- Drives the hollow input of a robot's waist reducer from a toothed belt.
- Datum: the end face of that input, looking down. The input is 34 mm across with a 21 mm bore, and has six M3 threads, 4.5 mm deep, on a 27.5 mm circle.
- A tube of 20 mm outside diameter, which turns only slowly with the arm, runs through the middle and must not be touched.
- Belt: HTD, 3 mm pitch, 9 mm wide, its middle 5.5 mm below the datum. The pulley needs 40 teeth.
- The motor's pulley has flanges on both sides. The belt is put on from below.
- About 1.3 N m at peak, up to 4500 rpm.
- Need: 400 a year.

A stock 40-tooth pulley has neither the large bore nor the bolt circle, so this one is made. I turn it from 6061 and mill the tooth gaps and holes.

A 2 mm deep recess of 34.03 mm fits over the input's end and centres the pulley. Six M3 screws pass through its whole 10.5 mm length; an M3x14 has 3.5 mm in the thread. No key or hub is needed.

The bore is 21.5 mm, which leaves 0.75 mm round the tube. Between the screw holes and the tooth roots 2 mm of metal remains, and towards the bore 1.3 mm.

There is one flange, 42 mm across, on the reducer side. The lower end is plain so that the belt slides on, and the motor's pulley keeps it from running off.

The part in CadQuery (millimetres):

```python
"""J1 pulley."""

import math
import cadquery as cq

SLIP = 0.03  # a pilot is this much under its bore
CLEAR = 3.4
GEAR = dict(bore=21, in_d=34, in_count=6, in_pcd=27.5)
TEETH = 40
BELT_PITCH = 3
BELT_LAND = 0.38
GROOVE = (2, 1.3)
J1_PULLEY = (42, 2, 10.5)
EDGE = 0.3


def pitch_radius(teeth):
    return teeth * BELT_PITCH / (2 * math.pi)


def grooves(teeth, z0, z1):
    """Tooth gaps of an HTD 3M pulley, the first on x."""
    width, depth = GROOVE
    root = pitch_radius(teeth) - BELT_LAND - depth + width / 2
    return (
        cq.Workplane("XY", origin=(0, 0, z0))
        .polarArray(root + 0.6, 0, 360, teeth)
        .slot2D(1.2 + width, width)
        .extrude(z1 - z0)
    )


def j1_pulley_section():
    """From the face that bears on the reducer's input."""
    flange, pilot, length = J1_PULLEY
    rim = flange / 2
    tips = pitch_radius(TEETH) - BELT_LAND
    eye = GEAR["bore"] / 2 + 0.25
    seat = GEAR["in_d"] / 2 + SLIP / 2
    return (
        cq.Workplane("XZ")
        .polyline([
            (eye, -length + EDGE), (eye + EDGE, -length),
            (tips - EDGE, -length), (tips, -length + EDGE),
            (tips, -0.5),
            (rim - EDGE, -0.5), (rim, -0.5 + EDGE),
            (rim, pilot - EDGE), (rim - EDGE, pilot),
            (seat + EDGE, pilot), (seat, pilot - EDGE),
            (seat, 0),
            (eye + EDGE, 0), (eye, -EDGE),
        ])
        .close()
    )


pulley = j1_pulley_section().revolve(360, (0, 0, 0), (0, 1, 0))
pulley = pulley.cut(grooves(TEETH, -J1_PULLEY[2], -0.5))
pulley = (
    pulley.copyWorkplane(cq.Workplane("XY"))
    .polarArray(GEAR["in_pcd"] / 2, 0, 360, GEAR["in_count"])
    .hole(CLEAR)
)

result = pulley
```
